Inside a sheet-steel column that leans back 25 degrees, a linear drive needs a backbone. Please design it; 40 a year.

- **Below:** it is welded to an upright post of 60 x 30 mm section, with the 30 mm side fore and aft. The lean starts at that joint.
- **Above:** it ends under a level 5 mm steel plate, 748 mm further along its centre line.
- **In front:** the drive's flat back, which also covers the front of the lower joint. From the lower joint along the lean, M4 screws enter at 38, 188 and 338 mm, 15 mm either side of the middle, and at 666 mm, 9 mm either side.
- **Behind:** the column's skin, 33 mm from the drive's back.

The screws are driven from the front, with no access behind. A stalled drive pushes with 342 N along the lean, up to 630 mm in front of its back face.

A 60 x 30 x 2 tube in S235 continues the post's section, so the joint is a plain mitre: 12.5 degrees on each side shares the 25 degree bend. The top is cut at 25 degrees to meet the level plate. At 30 mm deep it leaves 3 mm to the skin behind.

Nothing can be held from behind, so the front wall gets eight 6 mm holes for M4 blind rivet nuts. They are countersunk to 7 mm, which lets the heads sit flush and the drive lie flat on the tube. For the same reason the weld across the front of the lower joint must be ground flush.

The stalled drive bends the tube with 342 x 0.645 = 221 N m. At a pair of holes the section modulus is about 2,840 mm³, so the stress is some 78 MPa even if the drive's own housing gave no help. Sawing, two mitres and drilling are all it takes.

CAD program (FreeCAD, mm):

```python
"""Upper spine: x across, y up the lean, z out to the front.

The middle of the lower joint lies at y = 72, z = -90, and the drive's back at z = -75.
"""

import math
import FreeCAD as App
import Part
from FreeCAD import Vector

SIDES = (1, -1)  # right, then left
RIVET_NUT_D = 6
RIVET_NUT_HEAD = 7


def sin(degrees):
    return math.sin(math.radians(degrees))


def cos(degrees):
    return math.cos(math.radians(degrees))


def tan(degrees):
    return math.tan(math.radians(degrees))


def sunk(places, depth):
    return [place - Vector(0, 0, depth) for place in places]


FRONT_Y = 18
LEAN, KNEE_Z, COLUMN_TOP = 25, 575, 1285
PLATE_T = 5  # the level plate above
SPINE_W, SPINE_D, SPINE_WALL, SPINE_Y = 60, 30, 2, 130
UNIT_H = 75
UNIT_FLOOR = 6
RAIL_Z = UNIT_FLOOR - UNIT_H
UNIT_SCREWS = [Vector(s * 15, y, RAIL_Z) for s in SIDES for y in (110, 260, 410)]
TOP_FLOOR = 4
TOP_FOOT_SCREWS = [Vector(s * 9, 738, TOP_FLOOR - UNIT_H) for s in SIDES]


def holes(shape, places, d, depth):
    return shape.cut([Part.makeCylinder(d / 2, depth, place - Vector(0, 0, depth)) for place in places])


def rivet_nut_holes(shape, places, depth):
    shape = holes(shape, places, RIVET_NUT_D, depth)
    sink = (RIVET_NUT_HEAD - RIVET_NUT_D) / 2
    return shape.cut([
        Part.makeCone(RIVET_NUT_D / 2, RIVET_NUT_HEAD / 2, sink, place - Vector(0, 0, sink))
        for place in places
    ])


def rounded_bar(w, h, radius, length, z):
    """A bar along y from y = 0, its middle at height z."""
    bar = Part.makeBox(w, length, h, Vector(-w / 2, 0, z - h / 2))
    return bar.makeFillet(radius, [e for e in bar.Edges if e.BoundBox.YLength > length / 2])


def tube(w, h, wall, length, z):
    outside = rounded_bar(w, h, 2 * wall, length, z)
    return outside.cut(rounded_bar(w - 2 * wall, h - 2 * wall, wall, length, z))


SPINE_Z = -UNIT_H - SPINE_D / 2  # middle of the tube, front to back
SPINE_FROM = (SPINE_Y - FRONT_Y + SPINE_Z * cos(LEAN)) / sin(LEAN)
SPINE_TO = (COLUMN_TOP - PLATE_T - KNEE_Z - SPINE_Z * sin(LEAN)) / cos(LEAN)
UPPER_SPINE_NUTS = sunk(UNIT_SCREWS, UNIT_FLOOR) + sunk(TOP_FOOT_SCREWS, TOP_FLOOR)

spine = tube(SPINE_W, SPINE_D, SPINE_WALL, SPINE_TO + SPINE_D, SPINE_Z)

# side view of the spine between its two slanted ends
low, high = SPINE_D * tan(LEAN / 2), SPINE_D * tan(LEAN)
side = Part.makePolygon([
    Vector(-SPINE_W, SPINE_FROM + low, SPINE_Z - SPINE_D),
    Vector(-SPINE_W, SPINE_TO + high, SPINE_Z - SPINE_D),
    Vector(-SPINE_W, SPINE_TO - high, SPINE_Z + SPINE_D),
    Vector(-SPINE_W, SPINE_FROM - low, SPINE_Z + SPINE_D),
    Vector(-SPINE_W, SPINE_FROM + low, SPINE_Z - SPINE_D),
])
spine = spine.common(Part.Face(side).extrude(Vector(2 * SPINE_W, 0, 0)))
spine = rivet_nut_holes(spine, UPPER_SPINE_NUTS, SPINE_WALL)

result = spine.removeSplitter()
Part.show(result)
```
